A small pump motor has to hang from the lid of a sealed box, and we need the piece that holds it. Quantity is 20,000 a year.

Datum is the motor's axis. The motor is 36 mm across and weighs 160 g. Its upper face has a spigot 10 mm across and 4 high, and two M3 threads 12.5 mm to either side. The lid has two bosses in line with them, 27 mm to either side, 6.2 mm across, for 2.9 mm tapping screws driven from below. On top of your piece, level with the ends of those bosses, sits a round metal gland 35.9 mm across. It needs at least 1.5 mm of the spigot to centre on, and the M3 screws come down through it.

The motor's 11 W of heat must pass up into the gland; both faces of your piece get thermal grease at assembly. Peak torque is 0.2 N m, and a dropped carton gives 50 g. The room is dry and leaves 45 mm to either side of the axis and 34 mm behind it.

Heat rules out plastic here, since the piece lies between the motor and the gland that cools it. I use 2 mm aluminium 5052. Over some 700 mm² of contact the metal costs only 11 × 0.002 / (138 × 0.0007) = 0.2 K. The grease costs more: a film of 0.1 mm at 1 W/(m K) takes 11 × 0.0001 / (1 × 0.0007) = 1.6 K on each face, so about 3.4 K in all. Neither face may stay dry, since air in the same gap conducts some 40 times worse. The 2 mm plate also leaves 2 mm of the spigot for the gland.

A flat strip is enough: 66 × 26 mm with corners of 10 mm radius, reaching 6 mm past the outer screws. The centre hole is 10.2 mm, so the spigot passes freely and the gland alone does the centring. All four screw holes are 3.4 mm, which lets the motor settle to the gland before the outer screws are tightened.

At 50 g the motor pulls with 80 N. Half of that at 14.5 mm from each boss gives 580 N mm, or about 55 MPa beside the centre hole, well below yield.

Holes and outline are stamped from strip, with no bend.

The model, in CadQuery:

```python
"""Pump plate."""

import cadquery as cq

PLATE_T = 2
PUMP_PCD = 25
PUMP_BOSS_X = 27
PUMP_PLATE, PUMP_SPIGOT = (2 * PUMP_BOSS_X + 12, 26, 10), (10, 4)
SMALL_CLEAR = 3.4

width, depth, r = PUMP_PLATE

result = (
    cq.Workplane("XY")
    .rect(width, depth)
    .extrude(PLATE_T)
    .edges("|Z")
    .fillet(r)
    .faces(">Z")
    .workplane(origin=(0, 0, PLATE_T))
    .hole(PUMP_SPIGOT[0] + 0.2)
    .pushPoints([(x, 0) for x in (-PUMP_BOSS_X, -PUMP_PCD / 2, PUMP_PCD / 2, PUMP_BOSS_X)])
    .hole(SMALL_CLEAR)
)
```
